Oil for the rod side of a grapple cylinder comes along the barrel in a steel pipe and has to turn inward through the barrel's wall. Design the piece that makes the corner.

Datum: the cylinder's axis, and the port's own axis, which stands square to it. The barrel is 88.9 mm outside with a 76.2 bore, and has a 7 mm port. It may be spot-faced down to 43 mm from the axis. The pipe, 10 × 2 mm, runs parallel to the barrel at 55 mm from the axis and ends 4 mm short of the port's axis.

A bent guard covers everything. Its inside lies 70 mm out in the middle, and 9.9 mm to each side at 62 mm out.

Pressure is up to 250 bar. Barrel and pipe are S355. We need 300 a year.

The guard leaves little room, so a bought elbow won't fit. A small round post with two drillings that meet will. It is turned from S355 bar, which welds to barrel and pipe.

The post is 16 mm across and 19.5 long, and stands from 43 to 62.5 mm out. Seated 1.45 mm deep in the barrel's wall, it is located before welding. Its top edge passes the guard's flanks by about 1.5 mm.

A 7 mm hole rises 15 mm from the foot, and 4.5 mm of solid steel closes the top. At 12 mm height a pocket of 10.1 mm, 4 deep, takes the pipe's end, and a 6 mm hole carries on to the middle, matching the pipe's bore. The pocket leaves at most 1.9 mm of wall on either side, so a thinner post would leave too little to weld to.

CAD program (CadQuery, mm):

```python
"""Port boss. The origin is the middle of its foot, 43 mm out from the cylinder's axis.
Z points outward along the port's axis, and the pipe comes in from the +Y side."""

import cadquery as cq

OIL_BORE = 7
ROD_PORT = 237
PIPE_D = 10
PIPE_WALL = 2
PIPE_OUT = 55
PORT_BOSS_D = 16
PORT_BOSS_SEAT = 43
PORT_BOSS_TOP = 62.5
PIPE_END = ROD_PORT - 4

PORT_BOSS_L = PORT_BOSS_TOP - PORT_BOSS_SEAT

level = PIPE_OUT - PORT_BOSS_SEAT
place = cq.Workplane("XZ", origin=(0, PORT_BOSS_D / 2, level))

oil_bore = cq.Workplane("XY").circle(OIL_BORE / 2).extrude(level + 3)
pipe_socket = place.circle((PIPE_D + 0.1) / 2).extrude(PORT_BOSS_D / 2 - ROD_PORT + PIPE_END)
pipe_bore = place.circle(PIPE_D / 2 - PIPE_WALL).extrude(PORT_BOSS_D / 2)

boss = (
    cq.Workplane("XY")
    .circle(PORT_BOSS_D / 2)
    .extrude(PORT_BOSS_L)
    .edges("%CIRCLE")
    .chamfer(0.5)
    .cut(oil_bore)
    .cut(pipe_socket.union(pipe_bore))
)

result = boss
```
